Sliding arms hold server cabinets of different widths against a mast. Design the slider: 240 a year, one piece for both hands.

It runs in a steel box tube, 46 × 26 mm inside, 2 mm walls, which ends 240 mm from the mast's centre. Drawn in, its outer end is flush with the tube; it slides out 100 mm. The opposite slider comes from the other side.

Measured inward from the outer end:
- A pad carrier, 8 mm thick, sits on the end with two M6 screws, 12 mm above and below the middle.
- An M8 clamp bolt enters from the back at 111 mm.
- On some arms two M4 screws poke 4 mm into the tube from the front, 14 mm above and below the middle. They meet the slider between 23 and 123 mm, and must keep it from falling out when the clamp bolt is removed.

The pad is pushed forward with 2,200 N, 40 mm inboard of the end.

A solid bar takes threads anywhere and needs no welding. Aluminium 6061-T6 flat bar slides in a painted tube without rusting. It is sawn to length, grooved on the mill, tapped in a jig and anodised.

- Section 45 × 25 mm leaves 1 mm in all each way in the tube.
- At 232 mm long, 132 mm stays in the tube when fully out, and drawn in it clears its opposite by 16 mm.
- Fully out, the clamp hole lies 71 mm from the push: 2,200 × 71 = 156 N m. With hole and grooves taken off, 27 mm of height remains, or 2,800 mm³. That gives 56 MPa, about a fifth of the alloy's yield.
- The M8 thread goes right through the 25 mm, and the M6 threads are 16 mm deep, because aluminium wants long threads.
- Two grooves, 5 mm wide, 3.5 mm deep and 110 mm long, let the M4 screws pass over the full travel and stop the bar at their ends. The clamp bolt draws the bar against the tube's back wall, which leaves 3 mm of each screw in its groove; loose, the bar can come 0.5 mm forward before they touch bottom. Every bar has them, so one piece serves all four arms.

CAD program (OpenSCAD, mm):

```openscad
// Arm bar. Its outer end lies on x = 0.

$fn = 96;

ARM_HALF = 240;
ARM_BOLT_X = 129;
ARM_TRAVEL = 100;
ARM_ROW = 14;
GUIDE_SCREW_X = 217;
// the tube's M4 screws run in these grooves and keep the bar in
BAR_GROOVE_W = 5;
BAR_GROOVE_DEEP = 3.5;
BAR_H = 45;
BAR_T = 25;
BAR_L = 232;
BAR_R = 2;
BAR_SCREW = 12;
SIDES = [-1, 1];

BAR_THREAD = 16;
BAR_GROOVE_X = GUIDE_SCREW_X - ARM_HALF - ARM_TRAVEL / 2;
BAR_GROOVE_L = ARM_TRAVEL + 2 * BAR_GROOVE_W;

eps = 0.01;

module rounded_rectangle(width, height, radius) {
    offset(r = radius)
        square([width - 2 * radius, height - 2 * radius], center = true);
}

module slot(length, width) {
    hull()
        for (side = SIDES)
            translate([side * (length - width) / 2, 0])
                circle(d = width);
}

module bar() {
    difference() {
        translate([-BAR_L, 0, 0])
            rotate([90, 0, 90])
                linear_extrude(BAR_L)
                    rounded_rectangle(BAR_T, BAR_H, BAR_R);

        for (side = SIDES)
            translate([-BAR_THREAD, 0, side * BAR_SCREW])
                rotate([0, 90, 0])
                    cylinder(d = 6, h = BAR_THREAD + eps);

        translate([ARM_BOLT_X - ARM_HALF, 0, 0])
            rotate([90, 0, 0])
                cylinder(r = 4, h = BAR_T + 2 * eps, center = true);

        for (row = SIDES)
            translate([BAR_GROOVE_X, BAR_GROOVE_DEEP - BAR_T / 2, row * ARM_ROW])
                rotate([90, 0, 0])
                    linear_extrude(BAR_GROOVE_DEEP + eps)
                        slot(BAR_GROOVE_L, BAR_GROOVE_W);
    }
}

bar();
```
